- Output shaft of a valve actuator: two opposed racks turn it 96°.
- Datum: height of the racks' middle; up is positive.
- Racks: module 6, 25°, up to 140 high, with pitch lines 48 either side of the axis and reference lines at 49.8.
- Housing: the shaft goes in from below through a 120 bore, which also takes its lower guide band and seal, from −132 to −110.
- Above: a bush of 60.2 bore from 104 to 120, then a 60.8 bore for a seal, up to the housing's top at 131. On that lie a thrust bearing and a washer, each 1.5 thick with a 60.4 bore.
- Valve: face at −138; 46 mm square stem, up to 50 long, to be taken at every 45° by a double-square socket. A location ring of 102 bore, round the shaft's lower end, reaches up to −133.5.
- Top end: at 161, with a 4 × 4 slot and an M6 hole; an indicator must turn with it.
- Loads: 2,110 N m; air pushes it down with 6.7 kN, to be carried on the housing's top.
- 500 a year.

Torque and tooth pressure call for steel: 42CrMo4, turned from bar, milled, broached and hobbed, then hardened at the teeth and ground.

- A 48 pitch radius at module 6 gives 16 teeth. Shifted by 0.3 to suit the racks, their tips are 111.6 across and pass the 120 bore.
- The 118.8 land below carries the guide band's groove and the seal's. An 82 neck above it lets the hob run out.
- The socket is 50 deep, with a countersink that finds the valve's stem and a 67 mm undercut for the broach's chips. There the wall is thinnest, and 2,110 N m give 35 MPa.
- A 60 journal runs in the bush, under which a 74 shoulder leaves 0.5 of end play.
- A circlip groove, 57 across, sits just above the housing's top and passes the downward push to it.
- The stem is 54 across with flats 38 apart, so that an indicator turns with it.

The part in CadQuery (millimetres):

```python
"""Pinion."""

import math
import cadquery as cq

DRILL_POINT = 118
EDGE = 0.5  # edge break on machined pieces
TOP_Z = 131
FOOT_Z = -138
STEM_THREAD = (6, 1, 5, 16, 19)  # VDI/VDE 3845 shaft end
MODULE, TEETH, SHIFT, PRESSURE_ANGLE = 6, 16, 0.3, 25
BACKLASH = 0.15  # on pinion and rack each
PITCH_R = MODULE * TEETH / 2
TIP_R = PITCH_R + MODULE * (1 + SHIFT)
ROOT_R = TIP_R - 2.25 * MODULE
FORM_R = 44.5  # where the pinion's flanks run into their full round root
TOOTH_PITCH = math.pi * MODULE
BUSH_H = 16
BUSH_SEAT_Z = 120
END_PLAY = 0.5
JOURNAL_D, LAND_D, STUB_D, LOWER_NECK_D, UPPER_NECK_D = 60, 118.8, 100, 82, 74
PINION_END_Z, LAND_Z, LAND_TOP_Z = FOOT_Z + 2, FOOT_Z + 5, -109  # the neck above the land gives the hob its run-out
TEETH_HALF, TEETH_CHAMFER = 69, 2
SHOULDER_Z = BUSH_SEAT_Z - BUSH_H - END_PLAY
SHAFT_END_Z = 140
STEM_H, STEM_FLATS, STEM_D, STEM_SLOT = 30, 38, 54, 4  # VDI/VDE 3845 shaft end
STEM_Z = TOP_Z + STEM_H
SHAFT_GROOVE_W = 4.1
UPPER_GROOVE = (55, 122.5)  # diameter and lower edge
LOWER_GROOVE = (114.3, -130.5)
BAND_PLAY = 0.5
LOWER_BAND_W, LOWER_BAND_Z, LOWER_BAND_D = 12, -117.5, 116.6  # width, middle and groove diameter; the band is 1.6 thick and stands 0.5 proud of the land
SOCKET_FLATS, SOCKET_DEPTH, SOCKET_PILOT = 46, 50, 49  # ISO 5211 double square
SOCKET_LEAD = (67, 30)  # diameter and angle to the face of the countersink that finds the valve's stem
CHIP_ROOM = (67, 5)  # undercut for the broach
THRUST_T = 1.5
WASHER_T = 1.5
CLIP_Z = TOP_Z + THRUST_T + WASHER_T
CLIP_T, CLIP_GROOVE_D, CLIP_GROOVE_W = 2, 57, 2.15  # DIN 471, 60 x 2
INDICATOR_WALL = 2
INDICATOR_PLAY = 0.5
CATCH = 0.8


def tan(degrees):
    return math.tan(math.radians(degrees))


def point_length(d):
    return d / 2 / tan(DRILL_POINT / 2)


def turned(points):
    """The solid turned about Z from an outline of (r, z)."""
    return cq.Workplane("XZ").polyline(points).close().revolve(360, (0, 0, 0), (0, 1, 0))


def tapped_hole(thread):
    """The room of a blind tapped hole, from the origin down."""
    d, _, core, thread_depth, depth = thread
    return turned([(0, 0), (d / 2, 0), (d / 2, -thread_depth), (core / 2, -thread_depth),
                   (core / 2, -depth), (0, -depth - point_length(core))])


def pinion_outline():
    """The pinion's turned outside as (r, z) from the bottom up, without its grooves."""
    land, c, neck, upper, journal, stem = LAND_D / 2, TEETH_CHAMFER, LOWER_NECK_D / 2, UPPER_NECK_D / 2, JOURNAL_D / 2, STEM_D / 2
    return [(STUB_D / 2 - 1, PINION_END_Z), (STUB_D / 2, PINION_END_Z + 1), (STUB_D / 2, LAND_Z), (land - EDGE, LAND_Z), (land, LAND_Z + EDGE),
            (land, LAND_TOP_Z - EDGE), (land - EDGE, LAND_TOP_Z), (neck + 1, LAND_TOP_Z), (neck, LAND_TOP_Z + 1),
            (neck, -TEETH_HALF - 1), (neck + 1, -TEETH_HALF), (TIP_R - c, -TEETH_HALF), (TIP_R, c - TEETH_HALF),
            (TIP_R, TEETH_HALF - c), (TIP_R - c, TEETH_HALF), (upper + c, TEETH_HALF), (upper, TEETH_HALF + c), (upper, SHOULDER_Z - EDGE), (upper - EDGE, SHOULDER_Z),
            (journal, SHOULDER_Z), (journal, SHAFT_END_Z - 1), (journal - 1, SHAFT_END_Z), (stem, SHAFT_END_Z), (stem, STEM_Z - 1), (stem - 1, STEM_Z)]


def pinion_grooves():
    """Each groove's lower edge, width and diameter."""
    return [(LOWER_GROOVE[1], SHAFT_GROOVE_W, LOWER_GROOVE[0]), (LOWER_BAND_Z - (LOWER_BAND_W + BAND_PLAY) / 2, LOWER_BAND_W + BAND_PLAY, LOWER_BAND_D),
            (UPPER_GROOVE[1], SHAFT_GROOVE_W, UPPER_GROOVE[0]), (CLIP_Z + CLIP_T - CLIP_GROOVE_W, CLIP_GROOVE_W, CLIP_GROOVE_D),
            (SHAFT_END_Z, INDICATOR_WALL + INDICATOR_PLAY, STEM_D - 2 * CATCH - INDICATOR_PLAY)]


def tooth_gap():
    """One gap between involute flanks, about +X."""
    base, alpha = PITCH_R * math.cos(math.radians(PRESSURE_ANGLE)), math.radians(PRESSURE_ANGLE)
    half = (TOOTH_PITCH / 2 - 2 * SHIFT * MODULE * math.tan(alpha) + BACKLASH) / (2 * PITCH_R) - (math.tan(alpha) - alpha)

    def flank(r, side):
        roll = math.acos(base / r)
        angle = side * (half + math.tan(roll) - roll)
        return r * math.cos(angle), r * math.sin(angle)

    radii = [FORM_R + (TIP_R + 2 - FORM_R) * (k / 7) ** 1.5 for k in range(8)]
    left = [flank(r, 1) for r in radii]
    right = [flank(r, -1) for r in reversed(radii)]
    return (
        cq.Workplane("XY")
        .moveTo(*left[0])
        .spline(left[1:], includeCurrent=True)
        .lineTo(*right[0])
        .spline(right[1:], includeCurrent=True)
        .threePointArc((ROOT_R, 0), left[0])
        .close()
        .extrude(TEETH_HALF)
        .mirror("XY", union=True)
    )


gap, stem_hole = tooth_gap(), tapped_hole(STEM_THREAD)

pinion = turned([(0, PINION_END_Z), *pinion_outline(), (0, STEM_Z)])
for z, width, d in pinion_grooves():
    pinion = pinion.cut(cq.Workplane("XY", origin=(0, 0, z)).circle(d / 2 + MODULE).circle(d / 2).extrude(width))

floor, pilot = PINION_END_Z + SOCKET_DEPTH + CHIP_ROOM[1], SOCKET_PILOT / 2
mouth, slope = SOCKET_LEAD[0] / 2, tan(SOCKET_LEAD[1])
pinion = pinion.cut(turned([
    (0, PINION_END_Z), (mouth, PINION_END_Z), (pilot, PINION_END_Z + (mouth - pilot) * slope), (pilot, floor - CHIP_ROOM[1]), (CHIP_ROOM[0] / 2, floor - CHIP_ROOM[1]),
    (CHIP_ROOM[0] / 2, floor), (0, floor)]))

for i in range(TEETH):
    pinion = pinion.cut(gap.rotate((0, 0, 0), (0, 0, 1), i * 360 / TEETH))

square = cq.Workplane("XY", origin=(0, 0, PINION_END_Z)).rect(SOCKET_FLATS, SOCKET_FLATS).extrude(SOCKET_DEPTH)
pinion = pinion.cut(square.union(square.rotate((0, 0, 0), (0, 0, 1), 45)))

flat_x = (STEM_FLATS + JOURNAL_D) / 2
flats = (
    cq.Workplane("XY", origin=(0, 0, SHAFT_END_Z))
    .pushPoints([(-flat_x, 0), (flat_x, 0)])
    .rect(JOURNAL_D, JOURNAL_D)
    .extrude(STEM_H)
)
slot = cq.Workplane("XY", origin=(0, 0, STEM_Z)).rect(STEM_SLOT, STEM_D).extrude(-STEM_SLOT)
pinion = pinion.cut(flats).cut(slot).cut(stem_hole.translate((0, 0, STEM_Z)))

result = pinion
```
